- Closes a tray of four lead-acid blocks, 11 kg in all, that slides out of a power supply. The user draws it out by this part.
- Datum (mm): the tray's middle, its front face and its underside; y runs back.
- Tray: rim at z 52, 159 x 410, with a nose 122 wide that stands 13 forward. Screw posts for 2.9 mm screws at x ±68, y 104 and 306, and at x -11, y -3.8.
- Blocks reach z 67. Leads 5 thick run lengthwise over them, within 23 of the middle.
- Two leads leave at the front, at x 5, z 66. A tie round them, 12.4 wide, must take a pull on the plug.
- The bay's opening is at z 71.8, and at z 76.8 between x -62 and 31.
- Sliding takes about 32 N, perhaps on one finger.
- Must be flame-retardant; 50,000 a year.

The leads need more height than the bay gives across its full width, so the lid rises only where they run. Its shoulders are at z 70.5, and a ridge 52 mm wide goes up to z 75.5, 1.3 mm under the opening. I mould it in ABS V0 with 2 mm walls.

Two hooked lugs, 88 mm apart, can be pinched. Each is 8 mm wide with a 3 mm top and a lip turned down in front. One lug alone sees 32 N x 3.5 mm / (8 x 3² / 6) = 9 MPa in bending, which ABS carries. The ledge over the nose is open below each lug, so the mould's core reaches under the hook without a slide. A finger does not get behind the lip, though: it ends 5 mm above the ledge and stands 9 mm before the lid, and a fingertip is about 13 mm thick. So the pull on one finger goes to a loop: 10 mm webbing of flame-retardant polyester, 1 mm thick and 50 mm long when doubled, with both ends under the head of the ledge's screw. It reaches 37 mm past the nose, which lets a finger through, and hangs down the front when let go. Its ends and holes are melted solid: with 2 mm left behind the screw, each end sees 16 N / (2 x 2 mm x 1 mm) = 4 MPa in shear, which polyester carries. The two layers lift the screw's head by 2 mm, so a 13 mm screw keeps 9 mm in its post.

The leads leave through a slot in a small hood. The slot narrows upwards to about 10.8 mm at the leads' height, so the 12.4 mm tie cannot follow them out.

Four deep wells bring the screw heads down to the rim, where short screws reach the posts. The fifth screw holds the ledge and the loop.

The model, in CadQuery:

```python
"""Battery lid."""

import cadquery as cq

CLEAR = {3: 3.4, 4: 4.5}
PACK_W = 159
PACK_L = 410
SHELL, DRAFT, SHUT_DRAFT = 2, 1, 3.5  # wall, its draft, and the lean of openings where the mould's halves meet
COVE, ROOT = SHELL / 2, SHELL / 4  # radii between walls, with one wall more outside, and at the foot of ribs and posts
SEAM, LID_TOP, RIDGE_TOP, RIDGE_W = 52, 70.5, 75.5, 52
NOSE_W, NOSE = 122, 13
BLOCK, GAP, BLOCK_PLAY = (151, 94, 65), 12.5, 0.75  # 12 V 9 Ah block on its side; room for its terminals; room at each face
GAPS = [PACK_L / 2 + side * (BLOCK[1] + GAP / 2 + BLOCK_PLAY) for side in (-1, 1)]
WELLS = [(x, y) for x in (-68, 68) for y in GAPS]
POSTS = [(-11, -3.8), *WELLS]
LUGS, LUG_W, LUG_T, LUG_Z = (-44, 44), 8, 3, (59, 66)
HOOD_X = (-5, 26)
HOOD = 5
OUTLET_X = 5
OUTLET_W = 12.5


def drafted(at, size, z, draft=DRAFT, corner=0):
    """A rectangle at z[0] that narrows on its way to z[1]."""
    base = cq.Sketch().rect(*size)
    if corner:
        base = base.vertices().fillet(corner)
    return cq.Workplane("XY", origin=(*at, z[0])).placeSketch(base).extrude(z[1] - z[0], taper=draft)


def rounds(spots, d, span, top):
    """Upright cones from span[0] to span[1]; top: the far diameter."""
    cone = cq.Solid.makeCone(d / 2, top / 2, span[1] - span[0])
    return (
        cq.Workplane("XY", origin=(0, 0, span[0]))
        .pushPoints(spots)
        .eachpoint(lambda loc: cone.moved(loc), useLocalCoordinates=True)
    )


def pack_shape(inset, to):
    """The cartridge's plan at the seam, drawn to the height to."""
    return drafted((0, PACK_L / 2), (PACK_W - 2 * inset, PACK_L - 2 * inset), (SEAM, to), corner=4 - inset)


def nose_shape(to):
    plan = cq.Sketch().trapezoid(NOSE_W, 2 * NOSE, 88, angle=180).vertices().fillet(4)
    return cq.Workplane("XY", origin=(0, 0, SEAM)).placeSketch(plan).extrude(to - SEAM, taper=DRAFT)


def lid_shape(inset=0):
    """The lid's outside, or with an inset the room in it."""
    pack = pack_shape(inset, LID_TOP - inset).faces(">Z").edges().fillet(COVE + SHELL - inset)

    # ridge and hood
    side, front = RIDGE_W / 2 - inset, -HOOD - 2 + inset
    nook = (HOOD_X[0] + inset, 0.5 + inset)
    outline = [
        (nook[0], front),
        (side, front),
        (side, PACK_L - 0.5 - inset),
        (-side, PACK_L - 0.5 - inset),
        (-side, nook[1]),
        nook,
    ]
    plan = (
        cq.Sketch()
        .polygon([*outline, outline[0]])
        .vertices("<X or >X or <Y")
        .fillet(4 - inset)
        .reset()
        .vertices(cq.selectors.NearestToPointSelector((*nook, 0)))
        .fillet(2 + inset)
    )
    ridge = (
        cq.Workplane("XY", origin=(0, 0, SEAM))
        .placeSketch(plan)
        .extrude(RIDGE_TOP - inset - SEAM, taper=DRAFT)
        .faces(">Z")
        .edges()
        .fillet(COVE + SHELL - inset)
    )

    def where_they_meet(edge):
        middle = edge.positionAt(0.5)
        point = cq.Vertex.makeVertex(*middle.toTuple())
        return middle.z > SEAM + 1 and all(part.val().distance(point) < 0.01 for part in (pack, ridge))

    return pack.union(ridge).edges().filter(where_they_meet).fillet(COVE + inset / 2)


def lid_body():
    return (
        lid_shape()
        .union(nose_shape(SEAM + SHELL))
        .cut(rounds(WELLS, 6.6, (SEAM + SHELL, LID_TOP), top=7.2))
    )


def lid_openings():
    """The room under each lug, open through the ledge, and the leads' outlet."""
    tip, top = LUG_T + 1.1 - NOSE, LUG_Z[1] - LUG_T
    outline = [(-NOSE - 1, SEAM), (0.5, SEAM), (0.3, top), (tip + 0.1, top), (tip, LUG_Z[0]), (-NOSE, LUG_Z[0])]
    side = cq.Sketch().polygon([*outline, outline[0]]).vertices(">Y").fillet(COVE)
    openings = cq.Workplane("YZ").placeSketch(side).extrude(NOSE_W / 2, both=True)
    left, right = [drafted((x, 0), (LUG_W + 1.5, 3 * NOSE), (SEAM, top), SHUT_DRAFT) for x in LUGS]
    outlet = drafted((OUTLET_X, -HOOD), (OUTLET_W, 6.4), (SEAM, LID_TOP), SHUT_DRAFT)
    return openings.intersect(left.union(right)).union(outlet)


room = (
    lid_shape(SHELL)
    .cut(rounds(WELLS, 10.2, (SEAM, LID_TOP), top=11))
    .edges("%CIRCLE")
    .filter(lambda edge: abs(edge.Center().z - (LID_TOP - SHELL)) < 0.01 and edge.radius() > 5)
    .fillet(ROOT)
)

lid = lid_body()
for x in LUGS:  # for a pinch; one finger draws the cartridge by a webbing loop under the ledge's screw
    lug = drafted((x, 1 - NOSE / 2), (LUG_W, NOSE), LUG_Z).faces(">Z").edges("<Y").fillet(2)
    lid = lid.union(lug)
lid = lid.cut(room).cut(lid_openings())
lid = lid.cut(cq.Workplane("XY", origin=(0, 0, SEAM)).pushPoints(POSTS).circle(CLEAR[3] / 2).extrude(SHELL))

result = lid
```
